A drone's landing gear has a front and a rear loop of 30 mm tube in 6063 aluminium. On each side one part must stop them spreading; that makes 600 a year.

Origin on the ground under the body's centre, x to the side, y aft, z up. The rear leg's axis runs straight from (220, 220, 565) to (378, 304, 15), and the front leg mirrors it in y. Join them at z 204, where the axes are at x 324, y ±275.

Keep everything below z 300 free for |y| under 60, because the loader reaches through there to hook on the load. The tank's lobe hangs above, down to z 420.

In the hardest landing the legs pull your part apart with about 130 N. Mud and fertiliser stick to it. The gear is painted as one piece.

A straight tie at z 204 would be lightest, but it would bar the loader's way. So the tube leaves each leg level, rises, and crosses the middle at z 350, which leaves 337 mm free below it. It leans inward as it rises, in line with the legs.

The arch costs bending: 130 N acting 152 mm off the line of pull is 20 N m. A 25 × 2 mm tube has a section modulus of 770 mm³, so it sees about 26 MPa.

I use 6063 so that it welds to the legs. It is bent soft, at a 50 mm radius, and aged to T6 with the whole gear after welding, because welding would undo an earlier hardening. The ends are notched to the 30 mm legs for a close weld. A 4 mm hole underneath near each end lets hot air out while the joint is closed.

CAD program (CadQuery, mm):

```python
"""Side brace."""

import math
import cadquery as cq

ARM_Z = 623                     # arm axes over the skids
FRAME_H = 72
DECK_T = 3.04
FRAME_Z0 = ARM_Z - FRAME_H / 2
BELLY_Z = FRAME_Z0 - DECK_T
LEG_D = 30
BRACE_D = 25
BRACE_WALL = 2
BRACE_BEND = 50
LEG_Z, LEG_TOP, FOOT_X, FOOT_Y = BELLY_Z - 19, 220, 378, 304
BRACE_Z, BRACE_Y = (204, 350), (191, 96)


def leg_point(z):
    """The axis of the far right leg at that height."""
    t = (LEG_Z - z) / (LEG_Z - LEG_D / 2)
    return cq.Vector(LEG_TOP + (FOOT_X - LEG_TOP) * t, LEG_TOP + (FOOT_Y - LEG_TOP) * t, z)


LEG_WAY = (leg_point(0) - leg_point(LEG_Z)).normalized()
_half = [leg_point(BRACE_Z[0]).toTuple(), (leg_point(BRACE_Z[0]).x, BRACE_Y[0], BRACE_Z[0]), (leg_point(BRACE_Z[1]).x, BRACE_Y[1], BRACE_Z[1])]
BRACE_END = 6               # the sawn end, short of the leg's axis
BRACE_PATH = [(_half[0][0], _half[0][1] - BRACE_END, _half[0][2]), *_half[1:]]
BRACE_PATH += [(x, -y, z) for x, y, z in reversed(BRACE_PATH)]


def bent_tube(corners, d, wall, radius):
    corners, edges = [cq.Vector(*c) for c in corners], []
    start = corners[0]
    for a, b, c in zip(corners, corners[1:], corners[2:]):
        u, v = (b - a).normalized(), (c - b).normalized()
        reach = radius * math.tan(u.getAngle(v) / 2)
        edges += [cq.Edge.makeLine(start, b - u * reach), cq.Edge.makeTangentArc(b - u * reach, u, b + v * reach)]
        start = b + v * reach
    path = cq.Wire.assembleEdges([*edges, cq.Edge.makeLine(start, corners[-1])])
    return (
        cq.Workplane(cq.Plane(corners[0], normal=corners[1] - corners[0]))
        .circle(d / 2)
        .circle(d / 2 - wall)
        .sweep(cq.Workplane(obj=path))
    )


brace_cope = (
    cq.Workplane(cq.Plane(leg_point(BRACE_Z[0]) - LEG_WAY * 20, normal=LEG_WAY))
    .circle(LEG_D / 2)
    .extrude(40)
)
# weld vents
brace_holes = (
    cq.Workplane("XY", origin=(BRACE_PATH[0][0], 0, BRACE_Z[0] - BRACE_D / 2 - 1))
    .pushPoints([(0, s * (BRACE_Y[0] + 48)) for s in (-1, 1)])
    .circle(4 / 2)
    .extrude(6)
)

result = (
    bent_tube(BRACE_PATH, BRACE_D, BRACE_WALL, BRACE_BEND)
    .cut(brace_cope)
    .cut(brace_cope.mirror("XZ"))
    .cut(brace_holes)
)
```
